- Swings up behind a plant bench's side beam and pulls it along; lies flat to pass beneath. Datum: its pivot axis.
- Pivot: a 16 mm shaft that must turn with it, between two lugs with 61 mm free between their bushes.
- Raised, it must overlap a beam whose underside is 75 mm above the axis, by at least 20 mm. It may stand no higher than 115 mm.
- Flat, it must stay within 25 mm above the axis.
- The carrying bar's face is 41 mm behind the axis; the tail must swing clear.
- Pull: 1.2 kN at most, along the shaft's direction.
- Wet, fertiliser, rubbing on aluminium.
- 30 a year.

The pull acts along the shaft, so the finger must be deep in that direction and may be thin in the other. Rectangular tube, 60 × 30 × 2 mm, does this: 60 mm fills the space between the bushes with 0.5 mm a side, and lying flat it rises only 15 mm above the axis.

It reaches 103 mm above the pivot, which overlaps the beam by 28 mm, and 22 mm below it. The tail's corner swings at √(22² + 15²) = 27 mm, clear of the bar's face.

At the pivot the worst moment is 1.2 kN × 103 mm = 124 N m. With the 16 mm bore taken out about 3,200 mm³ remain: 39 MPa.

Stainless 304 has no coating for the beam to rub off. The tube is sawn, reamed 16 mm, and cross-drilled 5 mm for the pin that makes the shaft turn with it.

The part in FreeCAD (millimetres):

```python
"""Finger, lying along x with its tip toward +x. The origin is the middle of the tube; the pivot axis runs along y at x = -40.5."""

import FreeCAD as App
import Part
from FreeCAD import Vector

DOWN = Vector(0, 0, -1)
BACK = Vector(0, 1, 0)
PIN_D, CROSS_PIN = 16, 5
FINGER_TUBE = (60, 30, 2, 4)  # w, h, wall, r
FINGER_SPAN = (-22, 103)


def peg(at, along, d, length):
    """A cylinder that starts at a point."""
    return Part.makeCylinder(d / 2, length, at, along)


def rounded_bar(length, w, h, r):
    """A bar along x, centred on the origin, with its long edges rounded."""
    bar = Part.makeBox(length, w, h, Vector(-length / 2, -w / 2, -h / 2))
    return bar.makeFillet(r, [e for e in bar.Edges if e.BoundBox.XLength > length / 2])


w, h, wall, r = FINGER_TUBE
FINGER_LENGTH, FINGER_AXIS = FINGER_SPAN[1] - FINGER_SPAN[0], -sum(FINGER_SPAN) / 2
FINGER_HOLES = [
    (Vector(FINGER_AXIS, -w / 2, 0), BACK, PIN_D, w),  # ream
    (Vector(FINGER_AXIS, 0, h / 2), DOWN, CROSS_PIN, h),
]

part = rounded_bar(FINGER_LENGTH, w, h, r)
part = part.cut(rounded_bar(FINGER_LENGTH, w - 2 * wall, h - 2 * wall, r - wall))
for hole in FINGER_HOLES:
    part = part.cut(peg(*hole))

result = part.removeSplitter()
Part.show(result)
```
